The control console of a delivery robot sits on top of an upright aluminium post, and this part joins the two. The post is 63.5 mm outside with a 5 mm wall. Datum: the console's underside, on the post's axis; the post's end lies 3 mm below it.

The console has a 2 mm floor and a 5 mm stiffener, both drilled for four M6 screws on a 43 mm circle, at 45° to its front. The screws reach 13 mm below the datum. A cable bundle of 21 mm passes up the middle, through a 26 mm hole in the console.

People pull on the console's grips: 100 N in any direction, 209 mm out from the axis and 91 mm up. Nothing may stand out beyond the post's own round, since a rubber collar slides down over it. Post and part are painted together. 150 a year.

The worst pull is 100 N square to an arm of √(209² + 91²) = 228 mm, or 23 N·m. The screws stand in two rows 30.4 mm apart, so each of the two loaded ones sees about 375 N, which is little for M6 in 13 mm of aluminium.

I turn the part from 6061 bar, so that it can be welded to the post. A 53 mm spigot goes 12 mm into the 53.5 mm bore and centres it. Above that a 3 mm lip of 58.5 mm rests on the tube's end. The lip is 2.5 mm smaller all round than the tube, and the weld lies in that step, inside the post's outline.

The 26 mm bore matches the console's cable hole. The four M6 threads go right through the 15 mm length and are tapped after welding, so that heat doesn't distort them.

CAD program (FreeCAD, mm):

```python
"""Mast head."""

import math
import FreeCAD as App
import Part
from FreeCAD import Vector

MAST_D = 63.5
MAST_WALL = 5
HEAD_LIP, HEAD_L, HEAD_PCD, HEAD_HOLE = 3, 15, 43, 26


def circle_of(diameter, count, start=45):
    return [(diameter / 2 * math.cos(a), diameter / 2 * math.sin(a)) for a in (math.radians(start + 360 * k / count) for k in range(count))]


def holes(d, points=((0, 0),), z0=-40, z1=40):
    return [Part.makeCylinder(d / 2, z1 - z0, Vector(x, y, z0)) for x, y in points]


def section(profile):
    """Half section of a round piece from (diameter, z) points, to revolve about z."""
    points = [Vector(d / 2, 0, z) for d, z in profile]
    return Part.Face(Part.makePolygon(points + points[:1]))


HEAD_SCREWS = circle_of(HEAD_PCD, 4)
HEAD_SPIGOT = MAST_D - 2 * MAST_WALL - 0.5
HEAD_OUTSIDE = [(HEAD_SPIGOT - 2, -HEAD_L), (HEAD_SPIGOT, 1 - HEAD_L), (HEAD_SPIGOT, -HEAD_LIP), (MAST_D - 5, -HEAD_LIP), (MAST_D - 5, 0)]  # the weld lies in the step, inside the tube's round

head = section([(HEAD_HOLE, -HEAD_L), *HEAD_OUTSIDE, (HEAD_HOLE, 0)]).revolve(Vector(0, 0, 0), Vector(0, 0, 1), 360)
head = head.cut(holes(6, HEAD_SCREWS))

result = head
Part.show(result)
```
